- What it does: a hollow shaft through a robot's shoulder drive. It shields the wires from the spinning rotor, and takes the output's angle to a sensor at the back.
- Datum: the output flange's outer face, z = 0, on the joint's axis.
- Flange: a 30 mm bore from z 1.5 to 8, with a 33 mm recess in front of it. The shaft must stay fast there.
- Rotor: a 24 mm bore around this part, from z 8 to 118.5, turning at up to 3,100 rpm.
- Code ring: 21 mm bore, from z 119.5 to 125, held by two M2 set screws.
- Ball bearing 20 × 27 × 4 mm from z 126.6. The shaft slides in it.
- A plastic bush slips on the rear end and needs 4 mm of seat beyond the bearing.
- Wires with plugs of 10.2 × 5.2 and 10.8 × 4.3 mm pass inside.
- 400 a year.

The shaft carries no drive torque; it has to run true and leave room for wires. I turn it from 7075-T6, drilled first and then supported by the tailstock, because it is 135.6 mm long and only 22 mm thick.

The bore is 17 mm. The largest plug measures 11.6 mm across its corners and passes. Outside, 22 mm leaves 1 mm to the rotor all round, and a wall of 2.5 mm.

At the front, a 30.07 mm seat is pressed into the flange, and a 32 mm collar stops it in the recess.

Toward the back the diameter only falls, so everything goes on from behind. A shoulder at z 119.5 stops the code ring on a 20.99 mm seat. The tail is 19.99 mm, slides in the bearing and lets the shaft grow with heat. It runs 5 mm past the bearing for the bush. The wall there is still 1.5 mm.

The model, in CadQuery:

```python
"""Long output shaft."""

import cadquery as cq

LEAD_IN = 0.5
CENTRING = 0.01  # h6: comes off a pilot that centres the gear or a code ring
TURNED_PRESS = 0.07  # goes onto a turned shaft's seat for its press fit
LONG_PILLAR = 22
BOARD = 1.6
BRIM = 3
BACK_WALL = 10
SENSOR_H, SENSOR_GAP = 0.9, 0.6
MOUNT_RELIEF = 1.2
MOUNT_LIP = 0.8
TAIL_W = 4

# size 25 hat gear
flange, teeth, ring_w = 12, 10, 21
plate, coil = 6, 5.5
nose, seal, tube_d, bore = 28, 4, 22, 17
LONGER = 10  # J2 carries the whole arm: its motor is 85 x 23, and all behind that stands further back
stack = 13 + LONGER

# stations along the axis from the output face back to the boards
z_ring = flange + teeth
z_brim = z_ring + ring_w
z_plate = z_brim + BRIM
z_case = z_plate + plate
z_stack = z_case + coil + 2.5
z_wall = z_stack + stack + coil + 2.5
z_back = z_wall + BACK_WALL
z_reader = z_back + LONG_PILLAR
z_code = z_reader - SENSOR_H - SENSOR_GAP
z_mount = z_reader + BOARD
z_tail = z_mount + MOUNT_RELIEF + MOUNT_LIP
z_tube = z_tail + TAIL_W + 5


def outline(*corners):
    """Half section of a round piece; a corner is (diameter, z) or (diameter, z, chamfer)."""
    spots, points = [cq.Vector(c[0] / 2, c[1]) for c in corners], []
    for k, corner in enumerate(corners):
        sides = (spots[k - 1], spots[(k + 1) % len(spots)])
        points += [spots[k] + (p - spots[k]).normalized() * corner[2] for p in sides] if len(corner) > 2 else [spots[k]]
    return cq.Workplane("XZ").polyline(points).close()


head, seat = flange - seal - 1, nose + 2 + TURNED_PRESS
output_bore = tube_d - 1
ring, tail, step = output_bore - CENTRING, tube_d - 2 - CENTRING, z_tail - 0.3

shaft = outline(
    (bore, 0, 1), (nose + 4, 0, 0.3), (nose + 4, 1.5), (seat, 1.5), (seat, head, LEAD_IN), (tube_d, head), (tube_d, z_code - 2),
    (ring, z_code - 2), (ring, step, 0.3), (tail, step), (tail, z_tube, 0.3), (bore, z_tube),
).revolve(360, (0, 0, 0), (0, 1, 0))

result = shaft
```
